We need the case of the switch with which an owner makes a robot mower dead before touching its blades. It sits in the top of a console, in a plain 20 mm hole through a 2.7 mm wall, and must go in from above without tools. Take the wall's upper face as datum. A flap above leaves 20 mm of height; below the wall there is 40 mm.

The rocker is a separate piece: a ball 16.6 mm across, centred on the datum, which tilts 20° in all. The switch carries only a control signal, through two push-on sleeves for 4.8 × 0.8 mm blades. Rain can reach the panel when the flap is open. The load is a thumb's press. Yearly need: 20,000.

A round sealed rocker switch is a catalogue item, so it is bought, with a PA6 case. The case has to hold itself in a plain hole. Its bezel is 23 mm across and 1.5 mm high, so it covers the hole's edge by 1.5 mm all round. With the gasket under it, its top is 2 mm above the wall. In the wall the barrel is 19.8 mm across, 0.1 mm clear of the hole all round. From there it tapers to 19.4 mm over 5 mm, which leads it into the hole from above. Directly behind the 2.7 mm wall two tongues, each 5 mm wide, step out to 21 mm, a ridge that catches 0.5 mm on each side, and taper to 19.2 mm over 5 mm.

A ridge that ran all round the almost solid barrel couldn't be pushed in by hand: it would have to shrink by 1 mm in 21, nearly 5%. The tongues are rooted 12.5 mm down and free at the top. To pass the hole each bends in by 0.5 mm, or just over 0.6 mm if the case sits to one side, and the slot behind it gives 0.7 mm. Even bent that far, a tongue 1.2 mm thick and 9.8 mm long stretches at its root by only 1.5 × 1.2 × 0.7 / 9.8² = 1.3%, which PA6 stands. The slots leave 0.7 mm of wall round the rocker's seat.

A bezel that lay bare on the wall would let rain into the hole, so a rubber gasket goes under it, 0.5 mm thick when squeezed. The ridge therefore sits 3.2 mm below the bezel, and the rocker's seat is centred 0.5 mm below the bezel's underside, which keeps the ball on the datum. The switch that is ordered must have these tongues and come with the gasket. The gasket is a piece of its own; the program leaves the room for it.

The rocker lies in a spherical seat of 17 mm, 0.2 mm clear of the ball. The seat ends 8.5 mm down and the case 14 mm down, so a closed floor stays under it. Two 4.8 × 0.8 mm blades, 7 mm apart, stand 8 mm out of the bottom. The whole reaches 22 mm below the datum, well within the room there.

The part in FreeCAD (millimetres):

```python
"""Main switch. Origin on the lid's upper face, under the bezel's gasket; the ridge on two tongues snaps behind the lid."""

import FreeCAD as App
import Part
from FreeCAD import Vector

LID_T = 2.7
ROCKER_HOLE = 20


def turned(profile):
    """A profile (radius, z) turned about z."""
    points = [Vector(x, 0, z) for x, z in profile]
    return Part.Face(Part.makePolygon(points + points[:1])).revolve(Vector(0, 0, 0), Vector(0, 0, 1), 360)


def across(profile, x0, x1):
    """A side profile (y, z) drawn out from x0 to x1."""
    points = [Vector(x0, y, z) for y, z in profile]
    return Part.Face(Part.makePolygon(points + points[:1])).extrude(Vector(x1 - x0, 0, 0))


def both_sides(shape):
    """A shape and its copy half a turn about z further."""
    return [shape, shape.rotated(Vector(0, 0, 0), Vector(0, 0, 1), 180)]


ROCKER_BALL, ROCKER_DEPTH, ROCKER_TAB = 16.6, 14, (4.8, 0.8, 8)
BEZEL_GASKET = 0.5  # its thickness when squeezed
TONGUE_W, TONGUE_GAP = 5, 0.7  # width of a tongue, and its room to bend in

r = ROCKER_HOLE / 2
root = 1.5 - ROCKER_DEPTH  # lower end of the tongues' slots
# all that lies outside a tongue's inner face, or outside the slot's, which is a gap further in
outside = lambda gap, end: [(r - 0.4 - gap, 0.4 - LID_T), (r - 1.6 - gap, -LID_T - 4.5), (r - 1.6 - gap, end), (r + 1, end), (r + 1, 0.4 - LID_T)]
# the tongues' roots lie 0.1 inside the barrel's face, and the seam of this turned shape lies away from the tongues
ridge = turned([(0, -LID_T), (r + 0.5, -LID_T), (r - 0.4, -LID_T - 5), (r - 0.4, root - 0.5), (0, root - 0.5)])
tongue = across(outside(0, -ROCKER_DEPTH), -TONGUE_W / 2, TONGUE_W / 2).common(ridge)
slot = across(outside(TONGUE_GAP, root), -r, r)

case = turned([(0, 2), (r + 1.5, 2), (r + 1.5, BEZEL_GASKET), (r - 0.1, BEZEL_GASKET), (r - 0.1, -LID_T), (r - 0.3, -LID_T - 5), (r - 0.3, -ROCKER_DEPTH), (0, -ROCKER_DEPTH)])
rim = [e for e in case.Edges if e.BoundBox.ZMin > 1.99 and e.BoundBox.XMax > r + 1]
case = case.makeFillet(1, rim)
case = case.cut(both_sides(slot))
case = case.fuse(both_sides(tongue)).removeSplitter()
case = case.cut(Part.makeSphere(ROCKER_BALL / 2 + 0.2))
length, width, height = ROCKER_TAB
tabs = [Part.makeBox(length, width, height, Vector(-length / 2, y - width / 2, -ROCKER_DEPTH - height)) for y in (3.5, -3.5)]
case = case.fuse(tabs).removeSplitter()

result = case
Part.show(result)
```
